- Fixed end stop for a small swing arm: a screw with a urethane head, on the arm's tail, comes up against it.
- Datum: the swing axis.
- Mounting: the face of an aluminium plate, 9.5 mm thick, 53 mm from the axis. Fasteners can only come through it from behind.
- The urethane head is 9 mm across. It meets the bar 42 mm from the axis, on a level face 11 mm above it.
- The drive can push with 34 N m, which makes 810 N upward here.
- The contact height must not shift with repeated knocks.
- The arm's clamp, apart from its tail, turns inside a 36 mm radius about the axis and must pass freely.
- 100 a year, indoors.

An 810 N knock on a short cantilever, with a height that has to stay put, points to steel. The bar is C45, milled in two holdings and nickel-plated.

It stands 16 mm out from the plate and ends 37 mm from the axis. That covers the whole urethane head, which begins at 37.5 mm, and stays outside the clamp's 36 mm circle.

The bar is 22 mm wide and 8 mm high. The load acts 11 mm from the plate, so the root bends with 810 × 11 = 8.9 N m. With the three holes there taken off, the stress is about 40 MPa.

Two M4 threads, 14 mm apart, take screws from behind. Tipping about the bar's upper edge, 4 mm from the screws, pulls each with about 1.1 kN, which an M4 can hold. Screws alone could let the bar creep upward in their clearance holes, so a 4 mm dowel between them fixes the height.

CAD program (OpenSCAD, mm):

```openscad
// Stop bar. The origin is the middle of its mounting face, 53 mm out from the swing axis and 15 mm above it; x points into the plate, y up, z along the axis.

$fn = 96;

eps = 0.01;

PITCH = 0.7;    // M4
REAMED = 0.02;  // a dowel's hole is this much under size where the pin is pressed in, and over where it slips
STOP_BAR_SCREWS = [[0, -7], [0, 7]];
STOP_BAR_DOWEL = [[0, 0]];
STOP_BAR = [16, 8, 22];

// Places on the face that looks toward +X, z outward. Each point gives y and z.
module on(points) {
    for (p = points)
        translate([0, p[0], p[1]])
            rotate([0, 90, 0])
                children();
}

module bore(d, depth) {
    translate([0, 0, -depth])
        cylinder(d = d, h = depth + eps);
}

function tap_drill(d) = round((d - PITCH) * 10) / 10;

// A blind thread, with its tap drill three pitches deeper.
module tapped(d, depth) {
    bore(d, depth);
    bore(tap_drill(d), depth + 3 * PITCH);
}

// A blind dowel hole, with its drill a little deeper.
module reamed(d, depth) {
    bore(d, depth);
    bore(round(d) - 0.2, depth + 1);
}

length = STOP_BAR[0];
height = STOP_BAR[1];
width = STOP_BAR[2];

difference() {
    translate([-length, -height / 2, -width / 2])
        cube([length, height, width]);
    on(STOP_BAR_SCREWS)
        tapped(4, 7.6);
    on(STOP_BAR_DOWEL)
        reamed(4 + REAMED, 6.5);
}
```
